On each front wheel of a small robot car, this part seats the rim and ties it to the axle; 4,000 are needed a year. Measured inboard from the face on which the rim seats, a 2 x 10 mm cross pin through the 5 mm axle has its centre at 4.5 mm, and a bearing comes at 6 mm, whose inner ring is 6.8 mm across and whose outer ring stands still. The rim's socket is a 12 mm hexagon, 5.5 mm deep, with 0.9 mm radii in its corners and round its floor, and an M4 nut clamps the rim from outside; the wheel isn't driven, so that clamping force is the main load, and the bearing must not take it.

The nut's force has to end at the cross pin. A slot, 2.1 mm wide and 2.4 mm deep, straddles the pin, and its floor rests on it. The part is 5.9 mm long, which leaves 0.1 mm to the bearing. Should it touch, a 6.4 mm nose meets only the turning inner ring.

Hexagon bar in 6061-T6 gives the flats for nothing; the rest is turning and one milled slot.

A plain hexagon would ride on the socket's radii and seat crooked. So the corners are turned down to 13.5 mm, and the end is chamfered to a 10.2 mm face, which is 12 less two radii. The face then sits on the flat floor, and up to 4.4 mm of the flats still engages. The 5.1 mm bore slides over the axle.

CAD program (FreeCAD, mm):

```python
"""Hex driver. Its slot sits on the cross pin; z = 0 is the face that the rim bears on."""

import math
import FreeCAD as App
import Part
from FreeCAD import Vector

FRONT_FACE_Y = 89
HEX_AF = 12
HEX_FLOOR = 14.5
HEX_ROUND = 0.9  # half the rim's wall, in the corners and round the floor of its socket
HEX_CORNER_D, HEX_FACE_D = 13.5, HEX_AF - 2 * HEX_ROUND  # turned to clear these radii
HEX_CHAMFER = (HEX_CORNER_D - HEX_FACE_D) / 2
KINGPIN_Y = 61
AXLE_D = 5
AXLE_HEAD_D = 6.4
AXLE_PIN_Y = 9
PIN_D = 2
HEX_DRIVER_L, HEX_DRIVER_NOSE, HEX_DRIVER_BORE, HEX_SLOT_W = 5.9, 0.6, AXLE_D + 0.1, PIN_D + 0.1
HEX_SLOT_DEPTH = AXLE_PIN_Y + PIN_D / 2 - (FRONT_FACE_Y - HEX_FLOOR - HEX_DRIVER_L - KINGPIN_Y)


def outline(points):
    """A face through corners."""
    return Part.Face(Part.makePolygon(points + points[:1]))


def hexagon(across_flats, z):
    r = across_flats / math.sqrt(3)
    return outline([Vector(r * math.cos(k * math.pi / 3), r * math.sin(k * math.pi / 3), z) for k in range(6)])


def turned(profile):
    """A solid of revolution about z from corners (r, z)."""
    return outline([Vector(0, r, z) for r, z in profile]).revolve(Vector(0, 0, 0), Vector(0, 0, 1), 360)


def block(x, y, z):
    """A box between the given limits."""
    return Part.makeBox(x[1] - x[0], y[1] - y[0], z[1] - z[0], Vector(x[0], y[0], z[0]))


bore, nose = HEX_DRIVER_BORE / 2, AXLE_HEAD_D / 2
driver = hexagon(HEX_AF, -HEX_DRIVER_L).extrude(Vector(0, 0, HEX_DRIVER_L))
back = HEX_DRIVER_NOSE - HEX_DRIVER_L
driver = driver.common(turned([(bore, 0), (HEX_FACE_D / 2, 0), (HEX_CORNER_D / 2, -HEX_CHAMFER), (HEX_CORNER_D / 2, back), (nose, back), (nose, -HEX_DRIVER_L), (bore, -HEX_DRIVER_L)]))
driver = driver.cut(block((-HEX_SLOT_W / 2, HEX_SLOT_W / 2), (-8, 8), (-HEX_DRIVER_L, HEX_SLOT_DEPTH - HEX_DRIVER_L)))

result = driver.removeSplitter()
Part.show(result)
```
